In a thyristor voltage stabilizer, four modules share one 50 A bus. This conductor joins both outer terminals of all four, so that the two thyristors in each module lie in anti-parallel.

Measure from the middle of the row of eight modules. The terminals are flush M5 threads at 12, 36, 60 and 84 mm to the side, at heights of +5 and -15 mm. The bus cable's M5 ring lug lands at 115 mm, height -15 mm, beyond the last module. The other four modules have their own bus, laid out as a mirror image about the middle.

Other live metal lies close by: the tap terminals start at height +19 mm, and the gate pins end at -27.6 mm. Keep 5.5 mm from both and from the other bus. The case wall is at 135 mm. Air in the room reaches 40 °C. Each stabilizer has two buses, which makes 2,400 a year.

All eight terminals lie in one plane, so a flat plate does the job. Laser-cut 2 mm copper needs no die, and tin keeps the contact faces from oxidising. Being flat, it can be turned over to serve the mirrored group, and one part covers both buses.

The body is 87 × 34 mm and carries eight 5.5 mm holes. A tail 14 mm wide runs out to the cable lug. Its narrowest section is at the lug's hole: 50 A / ((14 - 5.5) × 2 mm²) = 2.9 A/mm², which is modest for bare copper in air.

The outline follows from the clearances. The upper edge at +12 mm is 7 mm from the tap terminals, and the lower edge at -22 mm is 5.6 mm from the gate pins. The inner end stops 5 mm short of the middle, so the two buses are 10 mm apart. The tail ends at 123 mm, 12 mm from the case wall. Corners are rounded to 2 mm.

CAD program (OpenSCAD, mm):

```openscad
// Bus plate. Joins both outer terminals of four modules, so that each pair of thyristors lies in anti-parallel.

$fn = 96;

MODULE_PITCH = 24;
MODULE_TERMINALS = [25, 5, -15];
MODULE_X = [for (k = [0:7]) (3.5 - k) * MODULE_PITCH];  // this bus's four modules, then the other bus's four
BUS_T = 2;
BUS_GAP = 10;
BUS_RIM = 7;
BUS_R = 2;
FEED_X = 115;
CLEAR_M5 = 5.5;

high = MODULE_TERMINALS[1];
low = MODULE_TERMINALS[2];

module outline() {
    inner = BUS_GAP / 2;
    outer = MODULE_X[0] + BUS_RIM + 1;
    tail = FEED_X + BUS_RIM + 1;

    // rounds the outer corners and the inner one
    offset(r = -BUS_R) offset(r = 2 * BUS_R) offset(delta = -BUS_R)
        polygon([
            [inner, low - BUS_RIM],
            [tail, low - BUS_RIM],
            [tail, low + BUS_RIM],
            [outer, low + BUS_RIM],
            [outer, high + BUS_RIM],
            [inner, high + BUS_RIM]
        ]);
}

module bus() {
    linear_extrude(height = BUS_T, center = true)
        difference() {
            outline();
            translate([FEED_X, low]) circle(d = CLEAR_M5);
            for (k = [0:3], y = [high, low])
                translate([MODULE_X[k], y]) circle(d = CLEAR_M5);
        }
}

bus();
```
